Design the carrier for a pair of castors under a 34 kg lobby robot. One goes at the front, and the same part turned half round goes at the rear: 40 a year. Measure from the robot's vertical axis, ahead and to each side.

- Castors: swivel axes 161 mm ahead and 97 mm to each side. Their 60 × 60 mm top plates touch the carrier from below. Each has 6.2 mm holes on a 48 mm square, turned 31° so that it faces the robot's axis.
- Chassis: four 40 mm spacers with M5 screws from below, at 101 ahead/70 out and 168 ahead/36 out, on both sides.
- Sensor board (front only) on top: M3 standoffs on a 110 × 60 mm rectangle centred 140 mm ahead.

Each castor brings up to 170 N, with its wheel trailing 23 mm off the swivel axis. Stay more than 85 mm ahead of the robot's axis, as two frame uprights reach that far at the rear, and within 235 mm of it. At the front, a flat bracket behind each bumper stands square across the castor's 31° line at the plate's height, with its back 221 mm from the axis: stay inside it.

A flat plate can do all of this, so it is laser cut from 6 mm mild steel, tapped and zinc plated, with no bends.

The thickness comes from the threads. All screws enter from below or above and hold in the plate itself, without nuts, and 6 mm gives at least one diameter of thread for the castors' M6 and the chassis screws' M5. It is also ample for strength. A castor's wheel can stand 51 + 23 = 74 mm outside the line through its two spacers, so 170 N bends the plate with 12.6 N m. Across that line about 87 mm of steel is left beside the holes, which gives roughly 24 MPa.

The outline follows the two castor squares and the four spacers, with 6 mm corner radii, and spans both sides in one piece. That fixes the castors to each other and gives the sensor board a flat seat. The four M3 holes are cut in every plate, so front and rear stay the same part.

The model, in build123d:

```python
"""Castor plate. Carries two castors; the front one carries the sensor board too."""

from build123d import *

def grid(x, y, at=(0, 0)):
    """The corners of an x by y rectangle about a point."""
    return [(at[0] + i * x / 2, at[1] + j * y / 2) for i in (-1, 1) for j in (-1, 1)]


SWIVEL_CASTOR_PLATE_H = 70  # total height, floor to plate top
CASTOR_TURNS = (31, -31, 149, -149)
CASTOR_R = 188
CASTOR_H = SWIVEL_CASTOR_PLATE_H
CASTOR_PLATE, CASTOR_PLATE_T = [(78, -92), (110, -118), (141, -171), (86, -204), (70, -179)], 6
CASTOR_BOLTS, CASTOR_POSTS = grid(48, 48), [(s * x, y) for x, y in ((70, -101), (36, -168)) for s in (1, -1)]
SENSOR_BOARD, SENSOR_BOARD_AT = (120, 70), (0, -140)


def outline(points, radius=0, grow=0):
    """A polygon with rounded corners, grown all round."""
    area = sum(a[0] * b[1] - a[1] * b[0] for a, b in zip(points, [*points[1:], points[0]]))
    with BuildSketch() as shape:
        Polygon(*(points if area > 0 else points[::-1]), align=None)
        if radius:
            fillet(shape.vertices(), radius)
        if grow:
            offset(amount=grow)
    return shape.sketch


def plate(shape, thickness, holes=(), cuts=()):
    """A flat piece on z = 0. holes: (diameter, places); a diameter of 3, 4, 5, 6 or 8 is a thread."""
    with BuildPart() as part:
        with BuildSketch():
            add(shape)
            for d, places in holes:
                with Locations(*places):
                    Circle(d / 2, mode=Mode.SUBTRACT)
            for cut in cuts:
                add(cut, mode=Mode.SUBTRACT)
        extrude(amount=thickness)
    return part.part


def both_sides(right, radius):
    return outline(right + [(-x, y) for x, y in right[::-1]], radius)


def board_screws(size, at=(0, 0)):
    return grid(size[0] - 10, size[1] - 10, at)


CASTOR_TOPS = [Rot(0, 0, turn) * Pos(0, -CASTOR_R, CASTOR_H) for turn in CASTOR_TURNS]

bolts = [tuple((top * Pos(at)).position)[:2] for top in CASTOR_TOPS[:2] for at in CASTOR_BOLTS]

result = plate(both_sides(CASTOR_PLATE, 6), CASTOR_PLATE_T, [(6, bolts), (5, CASTOR_POSTS), (3, board_screws(SENSOR_BOARD, SENSOR_BOARD_AT))])
```
